- Seals a screw lid to the rim of a drinking bottle, in any position, at up to 0.1 bar.
- Datum is the underside of the lid's deck. A ring 51.2 mm across and 3 mm deep stands down from it and carries the gasket.
- With the lid tight, the bottle's flat rim lies 2.0 mm below the deck. It runs from 54 to 57.6 mm in diameter.
- The lid's sleeve is 60.4 mm inside.
- It must stay on the ring when the lid is off, yet come off by hand for washing at 70 °C.
- The lid is tightened by hand, with about 2 N m.
- Food contact; 100,000 a year.

A flat washer would spread the hand's limited force over the whole rim, so this ring has a round bead that touches along a line first. It is silicone of 40 Shore A, compression-moulded, post-cured for food contact and parted away from the bead to keep flash off the seal.

The free height is 2.5 mm. The rim leaves 2.0, so the gasket is squeezed by 20%. The back is a flat band 1.6 mm thick, and the bead has a radius of 1.2 mm.

The bore is 50.1 mm, stretched 2.2% over the 51.2 mm ring, which holds it without glue. Stretching also moves the bead outward, from a radius of 27.6 to about 28.1 mm. That puts it close to the middle of the rim, at 27.9. The outside, 58.4 mm as moulded, grows to about 59.3 and still clears the sleeve.

The part in CadQuery (millimetres):

```python
"""Neck gasket."""

import cadquery as cq

GASKET_SEAT_R, GASKET_R, GASKET_T, GASKET_BACK = 25.6, 29.2, 2.5, 1.6
GASKET_BEAD_R, GASKET_BEAD = 27.6, 1.2
GASKET_STRETCH = 0.55

bore_r = GASKET_SEAT_R - GASKET_STRETCH

bead = (
    cq.Workplane("XZ")
    .moveTo(GASKET_BEAD_R, GASKET_BEAD - GASKET_T)
    .circle(GASKET_BEAD)
    .revolve(360, (0, 0, 0), (0, 1, 0))
)

gasket = (
    cq.Workplane("XZ")
    .polyline([(bore_r, 0), (GASKET_R, 0), (GASKET_R, -GASKET_BACK), (bore_r, -GASKET_BACK)])
    .close()
    .revolve(360, (0, 0, 0), (0, 1, 0))
    .union(bead)
)

result = gasket
```
